Between the die-cast rear shield of a servo motor and its cover, this part must keep out dust and splashing water, and it is disturbed whenever the workshop opens the motor; 3,000 are needed a year. The shield's rim is about 74 mm across its flats with corners on a 93 mm circle, its opening is 67 mm wide, and the cover lands on it through four round pads of 5.4 mm on a 65 x 34 mm grid, which hold the two faces 1 mm apart and have a screw through each. Round each screw the shield's rim widens into a boss of 8 mm.

The cover is used as cast, so its face is not truly flat and the seal has to follow it under light pressure. Closed-cell sponge does that where solid rubber would bow the cover. I take 1.5 mm sheet, which the 1 mm gap squeezes by a third, and cut it on a steel-rule die.

The outline follows the shield's rim, and the inside follows its opening. At the screws the strip passes on the inner side, 3.2 mm wide, and is notched from outside to let the pads through. On a boss of 8 mm, which ends 4 mm from the screw's centre, only 1.3 mm of that width would lie on the shield; the rest would hang over the opening. That is less than the sponge is thick and too little to rely on against splashing water, so I ask the rear shield's designer for bosses of 10 mm, and the gasket counts on them. They give the strip about 2.3 mm to seal on, and with the shield's draft they still clear the heads of the screws that hold it to the housing by about 0.5 mm. The screw holes then lie outside the seal and need no sealing of their own, and the pads meet metal, so tightening the screws harder cannot crush the sponge.

CAD program (build123d, mm):

```python
"""Cover gasket."""

from math import radians, tan
from build123d import *

OUTER_DRAFT = 1
BODY = 75
BODY_CORNER_D = 94
BODY_EDGE_R = 1.5
SHIELD_L = 30
ROOM_HALF = 33.5
ROOM_CORNER_D = 87
ROOF_RIB = 7.5  # ribs at the top of the shield's opening; the gasket is cut without them
GASKET_T = 1.5
GASKET_WEB = 3.2
COVER_SCREWS, COVER_BOSS, COVER_PAD = (65, 34), 10, 5.4  # the bosses are the rear shield's, asked for at 10 so that the strip has 2.3 to seal on
REAR_SHRINK = SHIELD_L * tan(radians(OUTER_DRAFT))
PLUG_PITCH = 28.5
FOOT_HOLES = 19.8


def corners_of(width, height):
    return [(i * width / 2, j * height / 2) for i, j in ((1, 1), (-1, 1), (-1, -1), (1, -1))]


COVER_HOLES = corners_of(*COVER_SCREWS)


def level(z):
    return Plane.XY.offset(z)


def body_outline(z, half, corner_d, top=None, radius=BODY_EDGE_R):
    """The body's section: a square with its corners on a circle."""
    with BuildSketch(level(z)) as outline:
        with Locations((0, -half)):
            Rectangle(2 * half, half + (top or half), align=(Align.CENTER, Align.MIN))
        Circle(corner_d / 2, mode=Mode.INTERSECT)
        fillet(outline.vertices().filter_by(lambda v: abs(v.Y) > 1), radius)
    return outline.sketch


def room_outline(z, inset=0, boss=COVER_BOSS, top=ROOM_HALF, ribs=False):
    """The opening of the resolver room, with the cover screws' bosses and, if asked for, the roof's ribs."""
    with BuildSketch(level(z)) as outline:
        with Locations((0, inset - ROOM_HALF)):
            Rectangle(2 * (ROOM_HALF - inset), ROOM_HALF + top - 2 * inset, align=(Align.CENTER, Align.MIN))
        Circle(ROOM_CORNER_D / 2 - inset, mode=Mode.INTERSECT)
        with Locations(COVER_HOLES):
            Circle(boss / 2 + inset, mode=Mode.SUBTRACT)
        if ribs:
            with Locations((0, top)):
                SlotCenterToCenter(PLUG_PITCH - FOOT_HOLES, ROOF_RIB, mode=Mode.SUBTRACT)
                with GridLocations(PLUG_PITCH + FOOT_HOLES, 0, 2, 1):
                    Circle(ROOF_RIB / 2, mode=Mode.SUBTRACT)
        walls = lambda v: Vector(v.X, v.Y).length > ROOM_CORNER_D / 2 - inset - 0.01 or max(abs(v.X), v.Y) > ROOM_HALF - inset - 0.01
        fillet(outline.vertices().filter_by(walls), 2)
    return outline.sketch


def rim_outline(z):
    return body_outline(z, BODY / 2 - REAR_SHRINK, BODY_CORNER_D - 2 * REAR_SHRINK, BODY / 2)


# closed-cell sponge, squeezed by a third; it runs inside the cover's screws
with BuildPart() as gasket:
    extrude(rim_outline(0), amount=GASKET_T)
    extrude(room_outline(0, 0, COVER_PAD + 2 * GASKET_WEB), amount=GASKET_T, mode=Mode.SUBTRACT)
    with BuildSketch():
        with Locations(corners_of(COVER_SCREWS[0] + COVER_PAD, COVER_SCREWS[1])):
            SlotCenterToCenter(COVER_PAD, COVER_PAD)
    extrude(amount=GASKET_T, mode=Mode.SUBTRACT)

result = gasket.part
```
